Inside a closed servo motor, one piece holds the rotor's rear bearing and takes the heat of the power board to the housing. z runs from its board side toward the rotor.

- Aluminium housing: bore 69.5, shoulder at z = 9; a 3 mm pin at -62.5°, z = 6.5, reaches in to radius 33. The housing may be heated to 160 °C.
- Bearing 26 x 8, z = 11 to 19: must slide but not creep round. A 40 N wave spring behind it needs 1.4 mm.
- Encoder bracket: seat at z = 7.6, 20 mm centring hole, M2 screws at radius 16, 30° and 210°; its board is 38 across and ends at z = 1.5.
- Power board: face at z = -0.8 on a 1 mm heat pad; M3 at (±25.5, ±14.7).
- Live 2 mm pins, at 40 V and up to 48 V in braking, pass at radius 28.5, at -112°, -90° and -68°. Their sockets, 4 mm across and live too, stand out of the power board to z = 0.2.
- Winding connections fill diameters 40 to 66 from z = 14; the rotor starts at z = 20.5.
- 3,000 a year.

Heat and shape together point to die-cast aluminium: a broad plate with recess, posts and hub, turned only at the rim and bearing seat. It also expands with the housing. The rim is 69.6 mm, 0.1 over the bore. At 160 °C the bore grows by about 0.22 mm and lets it in against the shoulder. A notch cast across the rim takes the pin.

The plate is 3 mm thick and flat toward the board. Four posts stand 0.8 mm proud, so the board stops on metal and the pad is squeezed by a fifth. The encoder sits in a 40 mm recess, which keeps its board below the cooling face.

The bearing seat is 26.02 mm, so the spring can move the bearing. A groove 1.2 mm deep and 2 mm wide takes an O-ring that stops it creeping. The hub is slim enough to stand inside the winding's connections. Windows of 6 mm leave 2 mm around each live pin and 1 mm around the end of its socket, which is enough at 48 V.

The model, in CadQuery:

```python
"""Bearing carrier, drawn in the brief's z. REAR_BEARING_Z, CREEP_RING_Z and SHIELD_Z are stations along the whole motor: take SHIELD_Z off them for the part's own z."""

import math
import cadquery as cq

FACET_ANGLE = 27.5
LEAD = 0.5
SHRINK = 0.1  # on the diameter of what the housing is shrunk over at 160 C
DRAFT, CAST_R = 2, 1.2  # die castings
PITCH = {2: 0.4, 2.5: 0.45, 3: 0.5, 4: 0.7, 5: 0.8, 6: 1}  # ISO coarse threads
DRILL_POINT = 140
GLAND_DEPTH = 1.2
GLAND_W = 2
SHIELD_BORE = 69.5
GUIDE_ANGLE = FACET_ANGLE - 90
GUIDE_NOTCH_W = 3.1
SHIELD_NOTCH_L = 4.5
REAR_BEARING = (10, 26, 8)  # 6000
REAR_BEARING_Z, REAR_SEAT_D = 54, REAR_BEARING[1] + 0.02
CREEP_RING_Z = REAR_BEARING_Z + REAR_BEARING[2] / 2  # an O-ring lets this bearing float but not creep round in the aluminium
WAVE_H = 1.4
SHIELD_Z, SHIELD_RIM_L, SHIELD_WALL, SHIELD_GRIP_D = 43, 9, 3, 68
RECESS_D, RECESS_DEPTH, SHIELD_HOLE_D = 40, 7.6, 20
SHIELD_HUB_D, SHIELD_HUB_END = 33, 19.5
POST_X, POST_Y, POST_D, POST_H, POST_L = 25.5, 14.7, 7, 0.8, 8
PHASE_R, PHASE_STEP, PHASE_WINDOW_D = 28.5, 22, 6
BRACKET_POST_D = 5
BRACKET_SPAN = 32
BRACKET_TURN = -60  # brings the encoder's screws to 30 and 210 degrees, where their heads clear the solder pins under the power board
ENCODER_THREAD = 4.5
ENCODER_DRILL = 6


def polar(radius, angle):
    return radius * math.cos(math.radians(angle)), radius * math.sin(math.radians(angle))


def circle_of(diameter, count, first=0):
    return [polar(diameter / 2, first + 360 * i / count) for i in range(count)]


def four(x, y):
    return [(x, y), (-x, y), (-x, -y), (x, -y)]


def slope(length, angle=DRAFT):
    """What a diameter changes by over that length of draft."""
    return 2 * length * math.tan(math.radians(angle))


POSTS = four(POST_X, POST_Y)
ENCODER_SCREWS = circle_of(BRACKET_SPAN, 2, 90 + BRACKET_TURN)
PHASE_LEADS = [polar(PHASE_R, -90 + i * PHASE_STEP) for i in (-1, 0, 1)]


def turned(points):
    """A turned solid, from the (diameter, z) corners of half its section; a third figure is a corner's radius."""
    corners = [(p[0] / 2, p[1]) for p in points]
    section = cq.Sketch().polygon([*corners, corners[0]])
    for d, z, radius in [p for p in points if len(p) > 2]:
        section = section.reset().vertices(cq.selectors.NearestToPointSelector((d / 2, z, 0))).fillet(radius)
    return cq.Workplane("XZ").placeSketch(section.reset()).revolve(360, (0, 0, 0), (0, 1, 0))


def drilled(d, depth, mouth=0, thread=0, thread_depth=0):
    """A blind hole going down from z = 0, with the drill's point, a countersink and a plain thread."""
    top = thread or d
    wall = [(mouth, 0), (top, -(mouth - top) / 2)] if mouth else [(top, 0)]
    if thread:
        wall += [(thread, -thread_depth), (d, -thread_depth)]
    return turned([(0, 0), *wall, (d, -depth), (0, -depth - d / 2 / math.tan(math.radians(DRILL_POINT / 2)))])


def tapped(size, thread_depth, depth, mouth=0):
    return drilled(size - PITCH[size], depth, mouth or 1.1 * size, size, thread_depth)


def shield_bore():
    """(diameter, z) corners of the rear bearing's seat, from the hub's mouth to the encoder's recess."""
    seat, floor = REAR_SEAT_D, REAR_BEARING_Z - WAVE_H - SHIELD_Z
    return [(seat + 2 * LEAD, SHIELD_HUB_END), (seat, SHIELD_HUB_END - LEAD), (seat, floor), (SHIELD_HOLE_D, floor), (SHIELD_HOLE_D, RECESS_DEPTH)]


def shield_rim():
    d = SHIELD_BORE + SHRINK
    return [(d - LEAD, SHIELD_RIM_L), (d, SHIELD_RIM_L - LEAD), (d, SHIELD_WALL)]


def shield_notch():
    """Cast across the rim, open toward the rotor, for the housing's pin."""
    return (
        cq.Workplane("XY", origin=(0, 0, SHIELD_RIM_L - SHIELD_NOTCH_L))
        .center(SHIELD_BORE / 2, 0)
        .rect(2 * SHIELD_WALL + 1, GUIDE_NOTCH_W)
        .extrude(SHIELD_NOTCH_L + 1, taper=-DRAFT)
        .rotate((0, 0, 0), (0, 0, 1), GUIDE_ANGLE)
    )


def shield_blank():
    """The casting with its hub still solid: cooling face, rim, the encoder's recess, posts and bosses."""
    rim_id, cup_d, cup_end = SHIELD_BORE - 2 * SHIELD_WALL + 1, RECESS_D + 2 * SHIELD_WALL, RECESS_DEPTH + SHIELD_WALL
    body = turned([
        (RECESS_D, 0),
        (SHIELD_GRIP_D - slope(SHIELD_WALL), 0),
        (SHIELD_GRIP_D, SHIELD_WALL),
        *shield_rim()[::-1],
        (rim_id, SHIELD_RIM_L),
        (rim_id - slope(SHIELD_RIM_L - SHIELD_WALL), SHIELD_WALL, CAST_R / 2),
        (cup_d, SHIELD_WALL, CAST_R),
        (cup_d - slope(RECESS_DEPTH), cup_end, 2 * CAST_R),
        (SHIELD_HUB_D, cup_end, CAST_R),
        (SHIELD_HUB_D - slope(SHIELD_HUB_END - cup_end), SHIELD_HUB_END),
        (0, SHIELD_HUB_END),
        (0, RECESS_DEPTH),
        (RECESS_D - slope(RECESS_DEPTH), RECESS_DEPTH, CAST_R / 2),
    ])
    posts = (
        cq.Workplane("XY", origin=(0, 0, SHIELD_WALL))
        .pushPoints(POSTS)
        .circle(POST_D / 2)
        .extrude(POST_L - SHIELD_WALL, taper=DRAFT)
    )
    feet = cq.Workplane("XY").pushPoints(POSTS).circle(POST_D / 2).extrude(-POST_H, taper=DRAFT)
    bosses = (
        cq.Workplane("XY", origin=(0, 0, cup_end))
        .pushPoints(ENCODER_SCREWS)
        .circle(BRACKET_POST_D / 2)
        .extrude(ENCODER_DRILL - 1, taper=DRAFT)
    )
    return body.union(posts).union(feet).union(bosses)


shield = (
    shield_blank()
    .cut(shield_notch())
    .cut(turned([(0, SHIELD_HUB_END), *shield_bore(), (0, RECESS_DEPTH)]))
    .cut(cq.Workplane("XY", origin=(0, 0, CREEP_RING_Z - SHIELD_Z)).cylinder(GLAND_W, REAR_SEAT_D / 2 + GLAND_DEPTH))
    .copyWorkplane(cq.Workplane("XY", origin=(0, 0, SHIELD_HUB_END)))
    .pushPoints(PHASE_LEADS)
    .hole(PHASE_WINDOW_D)
    .pushPoints(POSTS)
    .hole(3)
)
encoder_hole = tapped(2, ENCODER_THREAD, ENCODER_DRILL).rotate((0, 0, 0), (1, 0, 0), 180)
for x, y in ENCODER_SCREWS:
    shield = shield.cut(encoder_hole.translate((x, y, RECESS_DEPTH)))

result = shield
```
